Sixty upper arms a year, please, for left and right arms of a running robot. Each joins a shoulder fork to an elbow 280 mm below it. Take the shoulder axis as datum: it runs fore and aft along x, with y sideways and z up.

The fork's two ears lie against the part at x = -34 and x = 34, and reach down to z = -53. A plate that holds the elbow drive lies against its outer side, 24 mm from the middle, and reaches up to z = -227. The rear ear and the elbow plate set the angles of the joints, so both must come back to the same place after a repair. The shoulder drive is 77 mm across, centred on the shoulder axis, and the elbow drive 74 mm, centred on the elbow axis at z = -280; keep clear of them.

Peak bending is 50 N m fore and aft and 35 N m sideways. Wind, dust and spray are normal.

Two short bars joined by a web do the job, so the arm is an I, milled from 7075-T6, tumbled and anodised. Both bars are 9 mm high and 48 mm wide. The upper one starts 42 mm below the shoulder axis and the lower one ends 42 mm above the elbow axis, which leaves 3.5 mm to the shoulder drive and 5 mm to the elbow drive.

The web is 12 mm thick, with two 30 × 68 mm slots to save weight. Beside a slot 18 × 12 mm remains in all, so 50 N m fore and aft gives 50,000 / (18 × 12² / 6) = 116 MPa. Sideways the full 48 mm depth works, and 35 N m adds only about 10 MPa.

Each joint face has three M4 threads. Holes for two 4 mm dowels fix the elbow plate and the rear ear. The ear's dowel holes are drilled at both ends of the upper bar, so one part turned round serves the other arm.

The model, in FreeCAD:

```python
"""Upper arm. An I: the bar of the shoulder fork, a slotted web, and the bar over the elbow."""

import math
import FreeCAD as App
import Part
from FreeCAD import Vector

PITCH = {2: 0.4, 2.5: 0.45, 3: 0.5, 4: 0.7, 5: 0.8, 6: 1, 8: 1.25, 10: 1.5, 12: 1.75}
DOWEL_PLAY = 0.05
OUT = Vector(0, -1, 0)
IN = Vector(0, 1, 0)

UPPER_ARM = 280
FORK_HALF = 34
FORK_BAR = (42, 51)
ARM_HALF = 24
ARM_WEB = 12
ELBOW_BAR = 30
EAR_Z = -sum(FORK_BAR) / 2
ELBOW_Z = sum(FORK_BAR) / 2 - UPPER_ARM

# places are (point, direction) pairs
EAR_BOLTS = [(Vector(s * FORK_HALF, y, EAR_Z), Vector(s, 0, 0)) for s in (-1, 1) for y in (-16, 0, 16)]
ELBOW_BOLTS = [(Vector(x, -ARM_HALF, ELBOW_Z), OUT) for x in (-22, 0, 22)]
ARM_DOWEL = (4, 12)  # the rear ear and the elbow plate are pinned; the front ear finds its place on its own bearing
# at both ends of the bar, so that it serves on either side
EAR_DOWELS = [(Vector(s * (FORK_HALF + ARM_DOWEL[1] / 2), y, EAR_Z), Vector(-s, 0, 0)) for s in (-1, 1) for y in (-8, 8)]
ELBOW_DOWELS = [(Vector(x, -ARM_HALF - ARM_DOWEL[1] / 2, ELBOW_Z), IN) for x in (-13, 13)]


def outline(points):
    """A polygon of (point, corner radius)."""
    runs = []
    for (before, _), (p, r), (after, _) in zip(points[-1:] + points[:-1], points, points[1:] + points[:1]):
        a, b = (before - p).normalize(), (after - p).normalize()
        half = math.acos(max(-1, a.dot(b))) / 2
        if r:
            middle = p + (a + b).normalize() * (r / math.sin(half) - r)
            runs.append((p + a * (r / math.tan(half)), middle, p + b * (r / math.tan(half))))
        else:
            runs.append((p, p, p))
    edges = []
    for (a, m, b), (c, _, _) in zip(runs, runs[1:] + runs[:1]):
        if (b - a).Length > 1e-4:
            edges.append(Part.Arc(a, m, b).toShape())
        if (c - b).Length > 1e-4:
            edges.append(Part.LineSegment(b, c).toShape())
    return Part.Face(Part.Wire(edges))


def both(half):
    """Points of one half, and their mirror images about u = 0."""
    return half + [(-u, v, r) for u, v, r in half[::-1] if u]


def window(y0, y1, z0, z1, r):
    """A rounded opening through the web."""
    corners = [(y0, z0), (y1, z0), (y1, z1), (y0, z1)]
    return outline([(Vector(-ARM_WEB, y, z), r) for y, z in corners]).extrude(Vector(2 * ARM_WEB, 0, 0))


def rounds(places, across, start, end):
    """Cylinders from start to end along the direction of each place."""
    return [Part.makeCylinder(across / 2, abs(end - start), p + way * min(start, end), way) for p, way in places]


def tap(places, d, length, grip):
    """Tapped holes: blind with room past the screw's tip and under the tap."""
    pitch = PITCH[d]
    deep = math.ceil(2 * (length - grip + 1.6 * pitch)) / 2
    return rounds(places, d, 0, -deep) + rounds(places, d - pitch, -deep, -deep - 2 * pitch)


def dowel_holes(places, dowel, play=DOWEL_PLAY):
    """Blind with play."""
    return rounds(places, dowel[0] + play, -1, dowel[1] + 0.5)


(a, b), web = FORK_BAR, ARM_WEB / 2
profile = both([
    (ELBOW_BAR, a - UPPER_ARM, 1),
    (ELBOW_BAR, b - UPPER_ARM, 1),
    (web, b - UPPER_ARM, 6.5),
    (web, -b, 6.5),
    (FORK_HALF, -b, 0),
    (FORK_HALF, -a, 0),
])
part = outline([(Vector(x, -ARM_HALF, z), r) for x, z, r in profile]).extrude(Vector(0, 2 * ARM_HALF, 0))

cuts = [window(-15, 15, z0, z1, 9) for z0, z1 in ((-134, -66), (-214, -146))]
cuts += tap(EAR_BOLTS, 4, 12, 2.8)
cuts += tap(ELBOW_BOLTS, 4, 12, 3.6)
cuts += dowel_holes(EAR_DOWELS, ARM_DOWEL)
cuts += dowel_holes(ELBOW_DOWELS, ARM_DOWEL)

result = part.cut(cuts)
Part.show(result)
```
